A bench water bath stands on four of these. They keep its bottom panel clear of the bench, so that a leak can run out through holes in the panel.

- The panel's underside is 18 mm above the bench.
- The panel is 1 mm steel with a 2.6 mm hole at the centre of each foot. Below the panel, nothing else lies within 27 mm of that centre.
- The filled bath weighs 213 N, with 40 N allowed for its vessels. On an uneven bench two diagonal feet may carry it all, 107 N each.
- Empty, the bath weighs 79 N. It must not slide when someone pushes a hose onto it with 25 N.
- Spilled water and 70% ethanol reach the feet.
- Needed: 12,000 a year.

Grip decides the material. Holding 25 N with 79 N of weight takes a friction coefficient of 0.32, which rubber on a dry bench exceeds. On a wet, smooth bench it can fall below that, so wipe the bench or hold the bath while the hose goes on. EPDM also stands water and ethanol, and 12,000 a year justify a compression mould.

The foot is 18 mm high and tapers from 27 mm at the panel to 24 mm at the bench, so it leaves the mould easily. It stands on a flat ring about 14 to 22 mm across. With 107 N on 226 mm² the pressure is 0.47 MPa, low for this rubber.

A 3.5 mm tapping screw holds it through a 4 mm hole in a 4 mm web. The recess below the web is 11 mm wide at the top, enough for a 9 mm washer under the screw's head. The head ends about 10 mm above the bench, so it cannot scratch it. The recess widens to 12 mm at the mouth for release, and both bottom edges are rounded by 1 mm.

The model, in CadQuery:

```python
"""Foot. z = 0 is the panel's underside; the bench is at z = -18."""

import cadquery as cq

FOOT_D = 27
FOOT_H = 18
FOOT_WEB = 4


def turned(*points):
    """A round body about z from its half section (radius, z)."""
    return cq.Workplane("XZ").polyline(points).close().revolve(360, (0, 0, 0), (0, 1, 0))


foot = (
    turned((2, 0), (FOOT_D / 2, 0), (FOOT_D / 2 - 1.5, -FOOT_H), (6, -FOOT_H), (5.5, -FOOT_WEB), (2, -FOOT_WEB))
    .faces("<Z")
    .edges()
    .fillet(1)
)

result = foot
```
